This is the lock-side post of an outside door frame, 40 a year, in rain outside and a heated room inside. Measure x from the reveal towards the wall, y from the leaf's outer face towards the room, z from the step. The 68 mm leaf's edge is at x = -4, and at x = 12 behind y = 18; a gasket with a 12 mm back and a foot for a 4 mm groove fills the 7 mm before y = 18. Steel keeps on anchors, together 34 wide and 7 thick, lie flush at x = 16, y = 44: 220 long at z = 1,093, 100 long at z = 337 and 1,797. Their 6 mm wall screws sit at ±96 and ±38. The main keep's 44 mm lip runs roomwards at z = 1,125. Bolts reach x = 32 and push 2 kN roomwards. The head, from z = 2,110 to 2,180, has an end slot from y = -25 to 11, beyond x = 16; behind y = 11 its underside is rebated 16 mm, to z = 2,126. A ramped threshold, 10 high, passes underneath: its ramp rises from z = 0 at y = -10, with the first 4 mm of the thin end cut off, is 9 high at y = 10, and 10 high from y = 32 to 68. Two 5 × 50 mm wood screws come up through it into the post, at x = 33, y = 22 and 50. The frame spans y = -100 to 68; masonry starts at x = 58.

Oak suits the weather and holds screws. A planed blank, 50 × 168 mm, is routed, its foot pilots are drilled in a jig, and it is varnished.

The rebate starts at y = 11 and is 16 mm deep, which leaves 7 mm for the gasket and 4 mm beside the leaf. It and the gasket's groove run the full length, so the cutter passes straight through.

Each keep gets a shallow pocket 7 mm deep for the steel and a narrower one 20 mm deep for the bolts. That gives the bolts 4 mm of room at their ends and leaves 14 mm of oak behind. The wall screws pass through the jamb, so a shove goes on to the masonry. The weak place is the 7 mm of oak between pocket and room face.

Three more wall screws go through the reveal, sunk 6 mm for covers. The top is a tenon 35.8 mm thick, with 0.2 mm for glue. The foot is notched over the threshold, and the front edges are rounded 8 mm.

The part in CadQuery (millimetres):

```python
"""Lock jamb."""

import cadquery as cq

FIT = 0.2
OPEN_H = 2110
LEAF_T = 68
REBATE = 16
FOOT = 17
STEP = 18  # depth of the rebate round the leaf's outer face
EASE = 2
PLUG_D = 13
PLUG_BORE = 6
JAMB_W, REVEAL, ARRIS = 50, 100, 8
HEAD_H, BRIDLE_T = 70, 36
WALL_SCREW_Y, WALL_SCREW_Z = -50, (215, 1125, 1845)
SEAL_GAP = 7
SEAL_W = 12
KERF_W = 4
KERF_D = 6
STOP = STEP - SEAL_GAP  # y of the face that carries the gasket
SILL_T, SILL_Y = FOOT - SEAL_GAP, 32
RAMP_Y = -10
RAMP_L = 20
RAMP_H = 9
TREAD = [(RAMP_Y, 0), (RAMP_Y + RAMP_L, RAMP_H), (SILL_Y, SILL_T)]
FOOT_SCREW_Y = (22, 50)
LOCK_Z = 1050
LOCK_Y = 44
CASE_T, CASES = 16, [(3, 154, 80), (-730, 110, 48), (730, 110, 48)]  # z, height, depth
POCKET_W, POCKET_END = CASE_T + 2, 6
LATCH_Z = 58
KEEP_W, KEEP_T, KEEP_R, KEEP_POCKET, KEEP_SET = 30, 3, 6, 20, 2
ANCHOR_W, ANCHOR_T = KEEP_W + 2 * KEEP_SET, 4
MAIN_KEEP_Z = 26  # above the lock's middle
MAIN_KEEP, BOLT_KEEP = (220, 144, 192), (100, 44, 76)  # length, pitch of the setting screws, pitch of the wall screws
LIP_H = 44
LONG_SCREW = (5, 50)
WALL_SCREW = (6, 120)


def block(x, y, z):
    """A box between two x, two y and two z."""
    return cq.Workplane(origin=(x[0], y[0], z[0])).box(x[1] - x[0], y[1] - y[0], z[1] - z[0], centered=False)


def about(middle, size):
    return middle - size / 2, middle + size / 2


def rounded(x, y, z, width, height, radius):
    """An upright pocket between two x."""
    return (
        cq.Workplane("YZ", origin=(x[0], y, z))
        .rect(width, height)
        .extrude(x[1] - x[0])
        .edges("|X")
        .fillet(radius)
    )


def pilot_d(screw):
    return round(0.7 * screw[0], 1)


def clear_d(screw):
    return screw[0] + 0.5


KEEPS = [(FOOT + LOCK_Z + MAIN_KEEP_Z, *MAIN_KEEP), *((FOOT + LOCK_Z + z, *BOLT_KEEP) for z, _, _ in CASES[1:])]
ANCHOR_HEADS = [(at, LOCK_Y) for z, _, _, pitch in KEEPS for at in about(z, pitch)]
WALL_DOMES = [(z, WALL_SCREW_Y) for z in WALL_SCREW_Z]
FOOT_HEADS = [((REBATE + JAMB_W) / 2, y) for y in FOOT_SCREW_Y]

# The origin is on the floor, on the reveal, level with the leaf's outer face.
across, top = (0, JAMB_W), OPEN_H + HEAD_H
part = (
    block(across, (-REVEAL, LEAF_T), (0, top))
    .edges("|Z and <Y")
    .fillet(ARRIS)
    .cut(block((0, REBATE), (STOP, LEAF_T), (0, top)))
    .edges("|Z and >Y")
    .edges("<X")
    .fillet(EASE)
    .cut(block(about(SEAL_W / 2, KERF_W), (STOP - KERF_D, STOP), (0, top)))
)

# Bridle tenon with a long and a short shoulder, and the notch for the threshold
threshold = (
    cq.Workplane("YZ")
    .polyline([*TREAD, (LEAF_T, SILL_T), (LEAF_T, 0)])
    .close()
    .extrude(JAMB_W)
)
part = (
    part.cut(block(across, (-REVEAL, STOP - BRIDLE_T + FIT), (OPEN_H, top)))
    .cut(block(across, (STOP, LEAF_T), (OPEN_H + REBATE, top)))
    .cut(block((0, REBATE), (-REVEAL, STOP), (OPEN_H, top)))
    .cut(threshold)
)

# Holes for wall screws whose heads are sunk under domes
part = (
    part.copyWorkplane(cq.Workplane("ZY"))
    .pushPoints(WALL_DOMES)
    .hole(PLUG_D, PLUG_BORE)
    .copyWorkplane(cq.Workplane("ZY", origin=(PLUG_BORE, 0, 0)))
    .pushPoints(WALL_DOMES)
    .cskHole(clear_d(WALL_SCREW), 2 * WALL_SCREW[0], 90)
)

# Pilot holes in the foot
part = part.cut(
    cq.Workplane("XY").pushPoints(FOOT_HEADS).circle(pilot_d(LONG_SCREW) / 2).extrude(LONG_SCREW[1])
)

# Keeps
for z, length, pitch, _ in KEEPS:
    part = part.cut(
        rounded((REBATE, REBATE + KEEP_T + ANCHOR_T), LOCK_Y, z, ANCHOR_W + FIT, length + FIT, KEEP_R)
    ).cut(
        rounded((REBATE, REBATE + KEEP_POCKET), LOCK_Y, z, POCKET_W, pitch + 2 * POCKET_END, KEEP_R)
    )

result = (
    part.cut(block((REBATE, REBATE + KEEP_T + FIT), (LOCK_Y, LEAF_T), about(FOOT + LOCK_Z + LATCH_Z, LIP_H + FIT)))
    .copyWorkplane(cq.Workplane("ZY", origin=(REBATE, 0, 0)))
    .pushPoints(ANCHOR_HEADS)
    .hole(clear_d(WALL_SCREW))
)
```
